This is the beam of a linear slide, 60 mm wide and 2,400 mm long; 400 are needed a year. Measured from its underside and centreline, it holds two 8 mm hardened shafts along its length, 20.5 mm up and 20.8 mm to each side. Rollers of 24 mm diameter run between them, a 20 mm belt returns with its back 6.9 mm up, and a carriage plate passes 29 mm up.

At each end a pulley with 32 mm flanges turns 21 mm from the end and 22 mm up. Its two bearing cheeks, 40 mm long and 12 mm thick, lie flush with the rail's sides, stand 16.5 mm below the axis and are held by M4 screws from below at 48 × 31 mm. The belt pulls each pulley inward with up to 845 N. Supports need M5 threads at 50 × 50 mm, centred 278, 1,256.5, 2,235 and 2,324 mm from one end. The carriage brings 15 kg.

A constant section 2.4 m long, needed at 960 m a year, suits an extrusion in 6063-T6, anodised black. It is a U, 28 mm high, with a 6 mm floor and 11.5 mm walls. Each wall has room for a shaft seat with 5.2 mm of metal behind it.

The seats are extruded open, so the shafts go in sideways. Rolling then folds a thin lip above and below each shaft and closes the mouth to about 7 mm, less than the shaft's 8 mm. Grooves behind the lips guide the rolling wedges.

For 41 mm at each end the walls are milled away and the floor is skimmed to 5.5 mm. A full 6 mm floor would touch the pulley flanges; now they clear by 0.5 mm. The cut wall ends are 28 mm high, above the 22 mm axis, so they take the belt's pull directly.

Two shallow reliefs underneath let the rail stand on its edges and middle. The M5 threads run up into the solid walls.

The model, in CadQuery:

```python
"""Rail. With its four lips rolled over the guide shafts."""

import math
import cadquery as cq

RAIL_L, RAIL_W, RAIL_H = 2400, 60, 28
FLOOR_T, OPENING = 6, 37
RELIEF_X, RELIEF_W, RELIEF_H = 15.5, 13, 0.7  # two along the underside, so that the rail stands on its edges and its middle
RAIL_EDGE_R, RAIL_ROOT_R = 0.5, 2
LEDGE, LEDGE_T = 41, 5.5  # after anodising, the walls are cut away at each end and the floor is skimmed for the cheeks: ledge and end are bare metal
GUIDE_D, GUIDE_H = 8, 20.5  # guide shafts, size and height
GUIDE_GRIP = 0.03  # the seat's grip as rolled
LIP_T, LIP_FOLD, LIP_R = 1.2, 0.8, 0.3  # a lip's root, how far its tip is rolled in, and its edges
LIP_GROOVE_W, LIP_GROOVE_H = 0.8, 1.8
FOOT_Y = (278, 2235)
FOOT_SCREWS = (50, 50)  # M5 from below into the rail's walls
FOOT_SCREW_THREAD = 10
SPARE_Y = (sum(FOOT_Y) / 2, RAIL_L - LEDGE - 35)  # the same four threads for a support at mid-span, and for the motor bracket under the drive end
CHEEK_L = 40
CHEEK_T = 12
AXLE_Y = (LEDGE - CHEEK_L / 2, RAIL_L - LEDGE + CHEEK_L / 2)
CHEEK_SCREWS = (RAIL_W - CHEEK_T, 31)  # M4 from below; their clearance lets each cheek be set against its bearing and the rail's wall
CHEEK_SCREW_CBORE_D = 8.2
CHEEK_SCREW_CBORE_H = 2.4
ROLLER_REACH = 14.8  # from its axis to the guide shaft's
ROLLER_X = 6
GUIDE_X = ROLLER_X + ROLLER_REACH
TAP_DRILL = {3: 2.5, 4: 3.3, 5: 4.2, 6: 5}
THREAD_PITCH = {3: 0.5, 4: 0.7, 5: 0.8, 6: 1}
CLEARANCE = {3: 3.4, 4: 4.5, 5: 5.5}


def corners(across, along):
    return [(sx * across / 2, sy * along / 2) for sx, sy in ((-1, -1), (1, -1), (1, 1), (-1, 1))]


def drill_point(d):
    return d / 2 / math.tan(math.radians(59))


def drilled_depth(size, thread):
    return thread + 2 * THREAD_PITCH[size]


def tapped_hole(size, thread):
    """The room of a blind tapped hole that runs up from the origin."""
    r, core, depth = size / 2, TAP_DRILL[size] / 2, drilled_depth(size, thread)
    return (
        cq.Workplane("XZ")
        .polyline([(0, 0), (r + 0.25, 0), (r, 0.25), (r, thread), (core, thread), (core, depth), (0, depth + drill_point(2 * core))])
        .close()
        .revolve(360, (0, 0, 0), (0, 1, 0))
        .val()
    )


def rail_section():
    """With its lips rolled over the shafts."""
    r, face = GUIDE_D / 2, OPENING / 2
    back, groove = r + LIP_T, r + LIP_T + LIP_GROOVE_W
    tip = back - LIP_FOLD
    section = (
        cq.Sketch()
        .push([(0, RAIL_H / 2)])
        .rect(RAIL_W, RAIL_H)
        .push([(0, FLOOR_T + RAIL_H / 2)])
        .rect(OPENING, RAIL_H, mode="s")
        .reset()
        .vertices(">>Y[1]")
        .fillet(RAIL_ROOT_R)
        .reset()
        .vertices(">Y or <Y")
        .fillet(RAIL_EDGE_R)
        .reset()
        .push([(-GUIDE_X, GUIDE_H), (GUIDE_X, GUIDE_H)])
        .circle(r - GUIDE_GRIP / 2, mode="s")
        .reset()
    )
    for sx, sy in corners(2, 2):
        outline = [(face, tip), (face + LIP_GROOVE_H, back), (face + LIP_GROOVE_H, groove), (face, groove), (face, tip)]
        points = [(sx * x, GUIDE_H + sy * y) for x, y in outline]
        section = section.polygon(points[::int(sx * sy)], mode="s")
    lip_x, lip_y = face + LIP_GROOVE_H + 0.01, groove + 0.01
    return (
        section.reset()
        .vertices(cq.selectors.BoxSelector((-lip_x, GUIDE_H - lip_y, -1), (lip_x, GUIDE_H + lip_y, 1)))
        .fillet(LIP_R)
        .reset()
        .push([(-RELIEF_X, RELIEF_H / 2), (RELIEF_X, RELIEF_H / 2)])
        .trapezoid(RELIEF_W, RELIEF_H, 45, mode="s")
        .reset()
    )


RAIL_FOOT_HOLES = [(x, at + y) for at in FOOT_Y for x, y in corners(*FOOT_SCREWS)]
RAIL_THREADS = RAIL_FOOT_HOLES + [(x, at + y) for at in SPARE_Y for x, y in corners(*FOOT_SCREWS)]
RAIL_CHEEK_HOLES = [(x, at + y) for at in AXLE_Y for x, y in corners(*CHEEK_SCREWS)]

ledges = (
    cq.Workplane("XY", origin=(0, 0, LEDGE_T))
    .pushPoints([(0, 0), (0, RAIL_L)])
    .box(RAIL_W, 2 * LEDGE, RAIL_H, centered=(True, True, False))
)
thread = tapped_hole(5, FOOT_SCREW_THREAD)
threads = cq.Workplane("XY").pushPoints(RAIL_THREADS).eachpoint(lambda loc: thread.moved(loc))

result = (
    cq.Workplane("XZ")
    .placeSketch(rail_section())
    .extrude(-RAIL_L)
    .cut(ledges)
    .cut(threads)
    .copyWorkplane(cq.Workplane("XY"))
    .pushPoints(RAIL_CHEEK_HOLES)
    .circle(CLEARANCE[4] / 2)
    .cutBlind(LEDGE_T)
    .copyWorkplane(cq.Workplane("XY"))
    .pushPoints(RAIL_CHEEK_HOLES)
    .circle(CHEEK_SCREW_CBORE_D / 2)
    .cutBlind(CHEEK_SCREW_CBORE_H)
)
```
